- Turns one propeller shaft of a small quadcopter, and passes that propeller's lift to the bearing.
- Needed: 400,000 a year.
- Datum: the shaft's lower end, z up along its axis.
- Shaft: steel, 1.96 mm, knurled at this end.
- Bearing above: a PTFE washer, 5 mm across, whose underside is at z 3.95.
- Pinion: acetal, 10 teeth, module 0.4, 20 degrees, shift +0.45, tip radius 2.5, root radius 1.64, from z 0.4 to 4.2, at 14.2 mm from the shaft, give or take 0.1.
- Reduction wanted: 6.1 to 1.
- Loads: 6.6 mN m and 0.6 N of upward pull, at 6,600 rpm.
- Room: radius 12.8; the motor's holder is at z 4.4. Below, a cover's clips reach z 0.4 outside radius 8.4, and its floor is at z -5.1 inside that. The craft is short of lift, so grams count.

Sixty-one teeth give the ratio, and a shift of -0.45 matches the pinion's, so 14.2 mm stays the standard distance. The teeth are thinned by 0.09 mm, which keeps backlash when the centres close by 0.1 mm. Tooth force is only 6.6 / 12.2 = 0.54 N, so a face of 2.4 mm is ample, and it lies wholly within the pinion's length.

I mould it in nylon 6, which runs well against acetal. To save weight, the disc behind the rim is a 0.9 mm web with six 5 mm holes.

The hub carries the lift. It rises to z 3.95, above the teeth, so that it alone meets the washer. Its blind bore is 1.88 mm, 0.08 under the shaft, and the knurl bites into it over about 3.3 mm. The 0.9 mm floor stops the shaft, which sets the wheel's height without a gauge.

CAD program (FreeCAD, mm):

```python
"""Main gear. Here z = 0 lies 10.4 above the shaft's lower end, the brief's datum."""

import math
import FreeCAD as App
import Part
from FreeCAD import Vector

MODULE = 0.4
GEAR_TEETH = 61
SHIFT, DEDENDUM = 0.45, 1.35
GEAR_THINNING = 0.09
GEAR_TIP_R = 12.42
GEAR_Z, GEAR_FACE, GEAR_RIM_R, GEAR_WEB, GEAR_HUB_D = -9.4, 2.4, 10.5, 0.9, 4.2
BUSH_LOW = -6
END_PLAY, WASHER_T = 0.3, 0.3
JOURNAL_D = 1.96
SHAFT_FOOT = -10.4
KNURL_BORE = JOURNAL_D - 0.08  # the wheel is pressed on the shaft's knurled end until it bottoms
GEAR_FOOT, GEAR_TOP = SHAFT_FOOT - GEAR_WEB, BUSH_LOW - END_PLAY / 2 - WASHER_T


def lean(height, draft):
    return abs(height) * math.tan(math.radians(draft))


def post(d, tip, root, draft):
    """A round boss or core pin: d across at its tip, and growing toward its root."""
    return Part.makeCone(d / 2, d / 2 + lean(root - tip, draft), abs(root - tip), Vector(0, 0, tip), Vector(0, 0, root - tip))


def toothed(teeth, shift, tip, thinning, z):
    """The outline of an involute wheel of 20 degrees, with a tooth on +x."""
    pressure, pitch = math.radians(20), MODULE * teeth / 2
    base, root = pitch * math.cos(pressure), pitch - MODULE * (DEDENDUM - shift)
    thick = MODULE * (math.pi / 2 + 2 * shift * math.tan(pressure)) - thinning

    def involute(angle):
        return math.tan(angle) - angle

    def half(r):
        return thick / (2 * pitch) + involute(pressure) - involute(math.acos(min(base / r, 1)))

    def at(r, side, tooth):
        angle = 2 * math.pi * (tooth % teeth) / teeth + side * half(r)
        return Vector(r * math.cos(angle), r * math.sin(angle), z)

    middle, edges = (root + tip) / 2, []
    for k in range(teeth):
        edges += [
            Part.Arc(at(root, -1, k), at(middle, -1, k), at(tip, -1, k)).toShape(),
            Part.makeLine(at(tip, -1, k), at(tip, 1, k)),
            Part.Arc(at(tip, 1, k), at(middle, 1, k), at(root, 1, k)).toShape(),
            Part.makeLine(at(root, 1, k), at(root, -1, k + 1)),
        ]
    return Part.Face(Part.Wire(edges))


gear = toothed(GEAR_TEETH, -SHIFT, GEAR_TIP_R, GEAR_THINNING, GEAR_Z).extrude(Vector(0, 0, GEAR_FACE))
middle_z = GEAR_Z + GEAR_FACE / 2
for side in (1, -1):
    gear = gear.cut(post(2 * GEAR_RIM_R, middle_z + side * GEAR_WEB / 2, middle_z + side * GEAR_FACE, 5))
for k in range(6):
    angle = math.radians(60 * k)
    gear = gear.cut(Part.makeCylinder(2.5, GEAR_FACE, Vector(6.6 * math.cos(angle), 6.6 * math.sin(angle), GEAR_Z)))
gear = gear.multiFuse([post(GEAR_HUB_D, end, middle_z, 2) for end in (GEAR_FOOT, GEAR_TOP)]).removeSplitter()

gear = gear.cut(Part.makeCylinder(KNURL_BORE / 2, GEAR_TOP - SHAFT_FOOT, Vector(0, 0, SHAFT_FOOT)))
sink = 0.3 / math.tan(math.radians(60 / 2))
gear = gear.cut(Part.makeCone(KNURL_BORE / 2, KNURL_BORE / 2 + 0.3, sink, Vector(0, 0, GEAR_TOP - sink)))

result = gear
Part.show(result)
```
